Job: to hold a 6 mm stepper motor on the end of a plastic gear case and close the case. All positions are from the motor's axis.

- Motor: steel can, 6 mm in diameter, to be fixed permanently to the plate; its 2.4 mm pilot stands out 1.3 mm and must reach at least 0.6 mm into a spacer behind the plate, which centres it.
- Gear case end: a 6.8 mm barrel crossed by wings 18.2 mm long and 3.6 mm high with 0.8 mm corners. The plate shouldn't stand out beyond it by more than 0.2 mm.
- Two pegs on the case, 0.7 mm in diameter and 0.5 mm high, at ±3.1 mm along the wings, set the angle. They lie partly under the can.
- Two M1.4 screws at ±7.5 mm, heads 2.5 mm.
- Motor torque is under 1 mN·m. Indoors.
- 200,000 a year.

The load is tiny, so the fixings decide. Stainless strip can be laser-spotted to the steel can and needs no plating, and a flat plate with five holes is a simple stamping.

The thickness of 0.6 mm sits between two limits. It must exceed the 0.5 mm pegs, which would otherwise lift the can, and it must leave the pilot enough length: 1.3 - 0.6 = 0.7 mm into the spacer.

The outline follows the case's end, so wings and barrel are covered. The four inner corners have a 0.6 mm radius, which stands out by about 0.1 mm there and which a punch and die can hold without chipping.

Only the spacer should centre the motor. The pilot's hole is therefore 2.45 mm, the peg holes 0.9 mm and the screw holes 1.6 mm, all with clearance. The five holes are pierced at one station, so they stay true to each other, and the next station blanks the outline.

The part in FreeCAD (millimetres):

```python
"""Motor plate."""

import math

import FreeCAD as App
import Part
from FreeCAD import Vector

END_PLAY = 0.05
PLATE_HOLE_D = 1.6
BARREL_D = 6.8
WING_W, WING_T, WING_R = 18.2, 3.6, 0.8
PLATE_T, PLATE_SCREW_Y = 0.6, 7.5
PEG_Y = 3.1
PEG_D = 0.7
PEG_PLAY = 0.2
MOTOR_BUSH_D = 2.4


def upright_edges(shape):
    return [e for e in shape.Edges if e.BoundBox.ZLength > PLATE_T / 2]


def case_outline():
    """Barrel and wings, seen along the motor's axis."""
    wings = Part.makeBox(WING_W, WING_T, PLATE_T, Vector(-WING_W / 2, -WING_T / 2, 0))
    wings = wings.makeFillet(WING_R, upright_edges(wings))
    barrel = Part.makeCylinder(BARREL_D / 2, PLATE_T)
    return wings.fuse(barrel).removeSplitter()


def plate_holes():
    """Place across the plate and diameter: the motor's pilot, two pegs and two screws."""
    return [(0, MOTOR_BUSH_D + END_PLAY), *[(side * y, d) for y, d in ((PEG_Y, PEG_D + PEG_PLAY), (PLATE_SCREW_Y, PLATE_HOLE_D)) for side in (1, -1)]]


plate = case_outline()
corners = [
    e for e in upright_edges(plate)
    if math.hypot(e.CenterOfMass.x, e.CenterOfMass.y) < BARREL_D / 2 + 0.01
]
plate = plate.makeFillet(PLATE_T, corners)
for y, d in plate_holes():
    plate = plate.cut(Part.makeCylinder(d / 2, PLATE_T + 2, Vector(y, 0, -1)))

result = plate
Part.show(result)
```
